This is the fastener that holds our toy car together: 48 a car, 2.4 million a year. It joins two beams lying face to face, and a child presses it in and pulls it out with bare fingers, again and again.

Datum is the plane midway between the beams. On each side the hole begins 0.1 mm from that plane and ends 7.9 mm from it. It is 4.85 mm at its waist and 4.9 mm toward the ends. A counterbore of 6.2 mm takes up the first and the last 0.8 mm.

The joint must carry the whole car, 6 N, in any direction including straight out. It should need no more than about 20 N to make or part. Nothing may stick out past the beams.

The pin must snap in, hold 6 N and come out again, so each end is a slit tube with a lip, moulded in acetal.

A 6 mm collar, 1.6 mm long, sits in the two counterbores that face each other and stops the pin halfway. The tubes are 4.93 mm, just over the hole's waist, so the joint doesn't rattle. At the far end a 5.5 mm lip opens into the counterbore. Its back is a ramp, so a firm pull closes it again.

Passing the hole, each half bends 0.33 mm. The slit is 6.5 mm long and widens from 1.2 to 2.4 mm behind the lip, which thins the halves and softens them. The strain is about 1.7 %, and I expect 11 to 15 N, to be tested.

The pin ends 7.9 mm from the middle, flush with the beam. It lies in the mould's parting; the halves form the slits, and slides the 3 mm bore.

CAD program (FreeCAD, mm):

```python
"""Pin."""

import math
import FreeCAD as App
import Part
from FreeCAD import Vector

PITCH = 8
GAP = 0.1  # every piece ends this far inside its grid cell
HOLE_D = 4.85  # at its waist; the draft opens it to 4.9
COUNTERBORE_DEPTH = 0.8
PIN_D, PIN_BORE, COLLAR_D = 4.93, 3, 6  # a friction pin: its slit tube is a little over the hole's waist
LIP_D, LIP_LENGTH, LIP_RAMP, LIP_LAND, LIP_TIP_D = 5.5, 0.75, 0.3, 0.05, 4.8
SLIT_WIDTH, SLIT_DEPTH = 1.2, 6.5
RELIEF_WIDTH, RELIEF_FROM, RELIEF_R = 2.4, 1.5, 0.6  # the slit widens behind the lip, so that a prong goes in and out with 11 to 15 N
DRAFT = 0.6
SLOPE = math.tan(math.radians(DRAFT))
OVER = 0.3  # cutters run this far past a face
X, Z = Vector(1, 0, 0), Vector(0, 0, 1)


def prong(count, start=0.0):
    """One end of a friction pin, from its collar at x = start: a slit tube with a lip that snaps into the far counterbore, and pulls out again."""
    end, r, crest = count * PITCH - GAP, PIN_D / 2, (LIP_D + GAP) / 2
    lip = end - LIP_LENGTH
    points = [(start, 0), (end, 0), (end, LIP_TIP_D / 2), (lip + LIP_RAMP + LIP_LAND, crest), (lip + LIP_RAMP, crest), (lip, r),
              (COUNTERBORE_DEPTH, r), (COUNTERBORE_DEPTH, COLLAR_D / 2), (start, COLLAR_D / 2), (start, 0)]
    profile = Part.makePolygon([Vector(x, y, 0) for x, y in points])
    body = Part.Face(profile).revolve(Vector(0, 0, 0), X, 360)

    slit = Part.makeBox(SLIT_DEPTH, SLIT_WIDTH, PITCH, Vector(end - SLIT_DEPTH / 2, -SLIT_WIDTH / 2, -PITCH / 2))

    relief_length = SLIT_DEPTH - RELIEF_FROM
    relief = Part.makeBox(relief_length, RELIEF_WIDTH, PITCH,
                          Vector(end - RELIEF_FROM - relief_length, -RELIEF_WIDTH / 2, -PITCH / 2))
    relief = relief.makeFillet(RELIEF_R, [e for e in relief.Edges if abs(e.Length - PITCH) < 1e-6])

    # each lip is a crescent, so that the squeezed end is as round as the hole
    y, z = (LIP_D - HOLE_D) / 2, HOLE_D / 2
    a, b, c, d = Vector(lip, -y, -z), Vector(lip, y, -z), Vector(lip, y, z), Vector(lip, -y, z)
    slot = Part.Wire([
        Part.LineSegment(a, b).toShape(),
        Part.Arc(b, Vector(lip, LIP_D / 2, 0), c).toShape(),
        Part.LineSegment(c, d).toShape(),
        Part.Arc(d, Vector(lip, -LIP_D / 2, 0), a).toShape(),
    ])
    crescents = Part.makeCylinder(COLLAR_D, 2 * LIP_LENGTH, Vector(lip, 0, 0), X)
    crescents = crescents.cut(Part.Face(slot).extrude(X * (2 * LIP_LENGTH)))

    return body.cut(slit).cut(relief).cut(crescents).removeSplitter()


def pin_bore(x0, x1):
    """The core of a pin, from x0 out through its end at x1."""
    length = abs(x1 - x0)
    r = (PIN_BORE - length * SLOPE) / 2
    return Part.makeCone(r, r + (length + OVER) * SLOPE, length + OVER, Vector(x0, 0, 0), X * (x1 - x0))


PIN_CORES = [(0, PITCH), (0, -PITCH)]


def pin(body, *bodies):
    part = body.multiFuse(list(bodies)).removeSplitter()
    for core in PIN_CORES:
        part = part.cut(pin_bore(*core))
    return part.removeSplitter()


result = pin(prong(1), prong(1).rotated(Vector(0, 0, 0), Z, 180))
Part.show(result)
```
